Each wound tooth of a motor's stator needs an insulating end piece, the same at both ends, that guides the wire and carries the connections. Heights are above the stack's end; radii are from the motor's axis.

- Tooth: 5.4 mm wide, widening to 7.2 mm at its tip, from radius 19 to 33; yoke out to 37. A 2 mm hole at radius 34.2 is free for locating.
- Coil: 48 turns of 0.8 mm wire, built up 2.3 mm at the tip and 4.4 mm at the yoke.
- Rotor: 37.4 mm across, turning inside.
- Connection board: 1.6 mm thick, underside at 10, with a notch 1.8 mm wide at radius 34.05 that can guide it.
- Two 0.8 mm terminal pins, knurled at the foot, at radius 34.05, 3 mm either side of centre, from 5 to 13; they must hold while the wire is wound on them.
- Neighbouring teeth stand 30° apart.
- Varnish bath and a hot winding; 480,000 a year.

It insulates, stays stiff when hot and is needed by the hundred thousand, so I mould it in glass-filled, flame-retardant PBT, parted at the face that lies on the stack.

A saddle 3.5 mm high with 1 mm corners leads the wire over the tooth without a sharp bend. The coil then reaches 5.8 mm at the tip and 7.9 mm at the yoke. The inner wall is 6.5 mm high and the outer one 10 mm, so both hold the turns, and the outer one also carries the board. The inner wall starts at radius 19.3, clear of the rotor.

Between the outer wall's shoulders the top drops to 8.5 mm. The pins stand there in holes 3.5 mm deep, with room under the board for the wire wrapped round them.

A peg below enters the stack's hole. One above rises to 14 mm, higher than the pins, so it guides the board before the pins reach their holes.

CAD program (CadQuery, mm):

```python
"""Tooth cap. The outer wall carries the connection board; between its shoulders stand two terminal pins and the board's peg."""

from math import radians, tan
import cadquery as cq

DRAFT = 1  # mouldings
TOOTH_W, TOOTH_FROM, YOKE_AT = 5.4, 20.6, 33
TIP_SLOPE = 55
PEG_AT, PEG_D, PEG_L = 34.2, 2, 2.5
SADDLE_H, SADDLE_R, CAP_INNER, CAP_INNER_W, CAP_INNER_H = 3.5, 1, 19.3, 7.4, 6.5
CAP_WALL, CAP_W, CAP_H, CAP_FOOT, CAP_FOOT_H = 1.6, 15.6, 10, 35.8, 1.2
PIN_BED_W, PIN_BED_T, PIN_BED_H, BOARD_PEG_D, BOARD_PEG_TOP = 9.2, 2.2, 8.5, 1.7, 14
TERMINAL_AT = 34.05
TERMINAL_SIDE = 3
TERMINAL_D = 0.8
TERMINAL_FROM = 5


def slope(angle):
    return tan(radians(angle))


def block(x0, x1, width, radius, z0, z1, draft):
    """A round-cornered block drawn from z0 to z1, narrowing by the draft."""
    plane = cq.Plane(((x0 + x1) / 2, 0, z0), (1, 0, 0), (0, 0, z1 - z0))
    face = cq.Sketch().rect(x1 - x0, width).vertices().fillet(radius)
    return cq.Workplane(plane).placeSketch(face).extrude(abs(z1 - z0), taper=draft)


def pin(x, d, z0, z1, draft):
    """A round boss or core pin: d across at z0, narrowing toward z1."""
    length = abs(z1 - z0)
    return cq.Workplane(obj=cq.Solid.makeCone(
        d / 2, d / 2 - length * slope(draft), length, cq.Vector(x, 0, z0), cq.Vector(0, 0, z1 - z0)
    ))


TERMINALS = [(TERMINAL_AT, -TERMINAL_SIDE), (TERMINAL_AT, TERMINAL_SIDE)]  # a coil's start and end

half, tip = TOOTH_W / 2, CAP_INNER_W / 2
saddle = (
    cq.Workplane("XY", origin=(TOOTH_FROM - 0.2, 0, 0))
    .box(YOKE_AT - TOOTH_FROM + 0.4, TOOTH_W, SADDLE_H, centered=(False, True, False))
    .edges("|X and >Z")
    .fillet(SADDLE_R)
)
back = TOOTH_FROM - 0.1 - (tip - half) / slope(TIP_SLOPE)
inner = (
    cq.Workplane("XY")
    .polyline([
        (CAP_INNER, -tip), (back, -tip), (TOOTH_FROM - 0.1, -half),
        (TOOTH_FROM - 0.1, half), (back, tip), (CAP_INNER, tip),
    ])
    .close()
    .extrude(CAP_INNER_H, taper=DRAFT)
)
cap = (
    saddle.union(inner)
    .union(block(YOKE_AT, YOKE_AT + CAP_WALL, CAP_W, 0.5, 0, CAP_H, DRAFT * 0.6))
    .union(block(YOKE_AT + 0.5, YOKE_AT + PIN_BED_T, PIN_BED_W, 0.5, 0, PIN_BED_H, DRAFT * 0.6))
    .cut(block(YOKE_AT - 2, CAP_FOOT + 1, PIN_BED_W, 0.5, CAP_H, PIN_BED_H, 2 * DRAFT))
    .union(block(YOKE_AT + 0.7, CAP_FOOT, TOOTH_W, 0.4, 0, CAP_FOOT_H, DRAFT))
    .union(pin(PEG_AT, PEG_D - 0.05, 0, -PEG_L, 2 * DRAFT))
    .union(pin(TERMINAL_AT, BOARD_PEG_D, PIN_BED_H, BOARD_PEG_TOP, DRAFT * 0.6))
    .faces(">Z")
    .edges()
    .chamfer(0.4)
)
terminal_holes = (
    cq.Workplane("XY", origin=(0, 0, TERMINAL_FROM))
    .pushPoints(TERMINALS)
    .circle(TERMINAL_D / 2)
    .extrude(PIN_BED_H - TERMINAL_FROM)
)
cap = cap.cut(terminal_holes)  # the pin's knurl bites in it

result = cap
```
